Behind a robot's column, this housing holds the wiring of its base, some of it at 200 V, and is earthed to the column through bare metal at its screws. It mounts on a flat 96 mm wide; measure outward from that flat, and up and across from a point on its centre line. Four M4 screws sit at ±36 mm across and ±52 up. The column's cable opening is 54 × 66 mm, centred 9 below the point, with an earth screw 34 above it that must stay reachable. An M32 cable gland stands on top, 53 out, and its conduit tugs at it. A separate connector panel closes the rear, 87 out, and takes M4 screws 76 out: at 40 below and 42 above on both sides, and at ±30 across on top. One side carries a circuit board on four M3 standoffs, 47 × 51 apart, centred 37 out. Through the other passes a battery pack 82 mm tall and 54 wide, centred 38.5 out, whose cover has M4 screws 100 apart. Stay between 68 below, where the column's casting steps out 3.7 mm past the flat, and 67 above. Indoor use, 1,500 a year.

At this volume a laser-cut and bent tray in 2 mm DC01 needs no tooling of its own. Back, floor, roof and both sides fold from one blank, 96 mm wide, 130 high and 87 deep. Past the bends, roof and floor lap over the sides with 0.3 mm gaps, so the corners close without welding.

The back has a 54 × 84 mm window. It is taller than the column's opening, which leaves the earth screw in reach. The roof holds the gland in a 32.5 mm hole, and two screws tie its free end to the connector panel, so the conduit's pull doesn't fall on the bend alone.

The battery opening is 86 × 57 mm, 2 mm clear at each end of the pack and 1.5 at each side. An M4 thread would get under three turns in 2 mm sheet, so the cover's screws go into self-clinching nuts, in 5.4 mm holes. The board's standoffs are pressed into 4.2 mm holes. The box is tumbled and powder coated, with both faces masked round its screw, nut and standoff holes. Coated there, it would be insulated from the earthed column, and a chafed 200 V lead could make it live.

CAD program (CadQuery, mm):

```python
"""Cable box. y counts outward and z up; the flat lies at y = 65, and the brief's point on it at (0, 65, 130)."""

import math
import cadquery as cq

SHEET = 2
BEND_R = 2
CLEAR = {3: 3.4, 4: 4.5, 5: 5.5, 6: 6.6, 8: 9.0}
CLINCH_HOLE = {3: 4.2, 4: 5.4}


def circle_of(count, d, start=0.0, x=0.0):
    """Points evenly spaced on a circle of diameter d about (x, 0)."""
    turns = [math.radians(start + 360 * k / count) for k in range(count)]
    return [(x + d / 2 * math.cos(a), d / 2 * math.sin(a)) for a in turns]


def corners_of(length, width, x=0.0, y=0.0):
    return [(x + i * length / 2, y + j * width / 2) for i, j in ((1, 1), (-1, 1), (-1, -1), (1, -1))]


BACK_W = 96
BACK_Y = 65
BACK_TOP_Z = 196
BOX_WINDOW = (54, 84, 10)
BOX_MID_Z = 130
BACK_SCREWS = corners_of(72, 104, 0, BOX_MID_Z)  # as (x, z)
GLAND_THREAD = 32
HOLE_PLAY = 0.5
BOX_Z = 66
BOX_REAR_Y = 152
BOX_GLAND_Y = 118
LID_SCREW_Y = 141
BEND_RELIEF = BEND_R + SHEET + 0.5
CORNER_GAP = 0.3
LID_SCREWS = [(LID_SCREW_Y, 90), (LID_SCREW_Y, 172)]  # as (y, z)
ROOF_SCREWS = [(30, LID_SCREW_Y), (-30, LID_SCREW_Y)]
HATCH_Y = 103.5
HATCH_SIZE = (86, 57, 4)
COVER_SCREWS = circle_of(2, 100)
HATCH_PLANE = cq.Plane((-BACK_W / 2, HATCH_Y, BOX_MID_Z), (0, 0, 1), (1, 0, 0))
BOARD_HOLES = corners_of(47, 51)
BOARD_AT = (102, BOX_MID_Z)
STANDOFF_D = 4.2

half, front = BACK_W / 2, BACK_Y + BEND_RELIEF
height = BACK_TOP_Z - BOX_Z


def block(width, tall, y):
    """A block from y to the rear of the box, centred across its width and height."""
    return cq.Workplane("XY", origin=(0, y, (BACK_TOP_Z + BOX_Z) / 2)).box(
        width, BOX_REAR_Y - y, tall, centered=(True, False, True)
    )


# back, roof and floor
wrap_w = BACK_W - 2 * BEND_RELIEF
wrap = (
    block(wrap_w, height, BACK_Y).edges("|X and <Y").fillet(BEND_R + SHEET)
    .cut(block(wrap_w, height - 2 * SHEET, BACK_Y + SHEET).edges("|X and <Y").fillet(BEND_R))
)

# back and sides
sides_h = height - 2 * BEND_RELIEF
sides = (
    block(BACK_W, sides_h, BACK_Y).edges("|Z and <Y").fillet(BEND_R + SHEET)
    .cut(block(BACK_W - 2 * SHEET, sides_h, BACK_Y + SHEET).edges("|Z and <Y").fillet(BEND_R))
)

# past the bends, roof and floor lap over the sides and close the corners
laps = block(BACK_W, height, front).cut(block(BACK_W, height - 2 * SHEET, front))
side_h = height - 2 * (SHEET + CORNER_GAP)
cheeks = block(BACK_W, side_h, front).cut(block(BACK_W - 2 * SHEET, side_h, front))

body = wrap.union(sides).union(laps).union(cheeks)

# roof
roof = cq.Workplane("XY", origin=(0, 0, BACK_TOP_Z - SHEET))
body = body.cut(roof.pushPoints(ROOF_SCREWS).circle(CLEAR[4] / 2).extrude(SHEET))
body = body.cut(roof.center(0, BOX_GLAND_Y).circle((GLAND_THREAD + HOLE_PLAY) / 2).extrude(SHEET))

# back; sketches on it are (x, z), and it counts toward -y
back = cq.Workplane("XZ", origin=(0, BACK_Y, 0))
window_w, window_h, window_r = BOX_WINDOW
body = body.cut(
    back.center(0, BOX_MID_Z).rect(window_w, window_h).extrude(-SHEET).edges("|Y").fillet(window_r)
)
body = body.cut(back.pushPoints(BACK_SCREWS).circle(CLEAR[4] / 2).extrude(-SHEET))

# sides
body = body.cut(
    cq.Workplane("YZ", origin=(-half, 0, 0)).pushPoints(LID_SCREWS).circle(CLEAR[4] / 2).extrude(BACK_W)
)
body = body.cut(
    cq.Workplane("YZ", origin=(half - SHEET, 0, 0))
    .pushPoints([(BOARD_AT[0] + u, BOARD_AT[1] + v) for u, v in BOARD_HOLES])
    .circle(STANDOFF_D / 2)
    .extrude(SHEET)
)
hatch_l, hatch_w, hatch_r = HATCH_SIZE
body = body.cut(
    cq.Workplane(HATCH_PLANE).rect(hatch_l, hatch_w).extrude(SHEET).edges("|X").fillet(hatch_r)
)
body = body.cut(
    cq.Workplane(HATCH_PLANE).pushPoints(COVER_SCREWS).circle(CLINCH_HOLE[4] / 2).extrude(SHEET)
)

result = body
```
